- It closes the outer side of a gantry upright, a welded box.
- It lies between two side walls whose inner faces are 960 mm apart. x is from the gantry's centreline, z from the floor.
- The walls' outer edges lean from x = 3,000 at z = 1,119 to x = 2,860 at z = 5,021. Level flanges lie at both heights.
- The opposite side of the box is at least 588 mm away, middle to middle.
- Riveting bends the upright with up to 47 kN m, and stiffness counts most.
- On one upright, cable-tray lugs are welded to the outside.
- Six a year; painted, indoors.

This is the box's flange in bending, so it is a plain, unbroken plate: 960 mm wide, 3,901.5 mm long and 20 mm thick, laser-cut from S355. The force in it is 47 kN m/0.588 m = 80 kN, or about 4 MPa over 960 × 20 mm. The thickness is there for stiffness.

It sits 10 mm inside the walls' outer edges, which gives the long fillet welds a ledge on both sides.

The plate leans 2° between level flanges while its ends are cut square. One corner of each end would therefore touch first. Measured along the slope, it stops 2 mm short at the foot and 1 mm short at the head, so it drops in without bevelled ends.

The part in FreeCAD (millimetres):

```python
"""Upright outer skin."""

import math

import FreeCAD as App
import Part
from FreeCAD import Vector

WALL = 20
LAND = 10  # webs stand this far past a skin, for the fillet weld
SEAT = 0.5  # ground off the seats of rails and blocks and the ring's joint faces, after welding and straightening
FLANGE = 40 - SEAT  # bolted flanges of the ring
RING_D = 1000
RING_X = 3000
STUB_Z = 1040
TOP_Z = 5100
UPRIGHT_HEAD = (2180, 2860)


def along(a, b, v):
    """u of the line a-b at the height v."""
    return a[0] + (b[0] - a[0]) * (v - a[1]) / (b[1] - a[1])


INSIDE = RING_D / 2 - WALL
UPRIGHT_Z = (STUB_Z + 2 * FLANGE, TOP_Z - 2 * FLANGE)
UPRIGHT_OUTER = [(RING_X, UPRIGHT_Z[0]), (UPRIGHT_HEAD[1], UPRIGHT_Z[1])]
LEAN = math.degrees(math.atan2(RING_X - UPRIGHT_HEAD[1], UPRIGHT_Z[1] - UPRIGHT_Z[0]))


def outside_upright(z, out=0):
    """A place on the right upright's outer line, z along it."""
    place = App.Placement(Vector(along(*UPRIGHT_OUTER, z), 0, z), App.Rotation(Vector(0, 1, 0), -LEAN))
    return place * App.Placement(Vector(out, 0, 0), App.Rotation())


def make_upright_outer_skin():
    slope = outside_upright(UPRIGHT_Z[0], -LAND)
    length = math.dist(*UPRIGHT_OUTER) - 1 - 2
    plate = Part.makeBox(WALL, 2 * INSIDE, length, Vector(-WALL, -INSIDE, 2))
    return plate.transformed(slope.toMatrix())


result = make_upright_outer_skin()
Part.show(result)
```
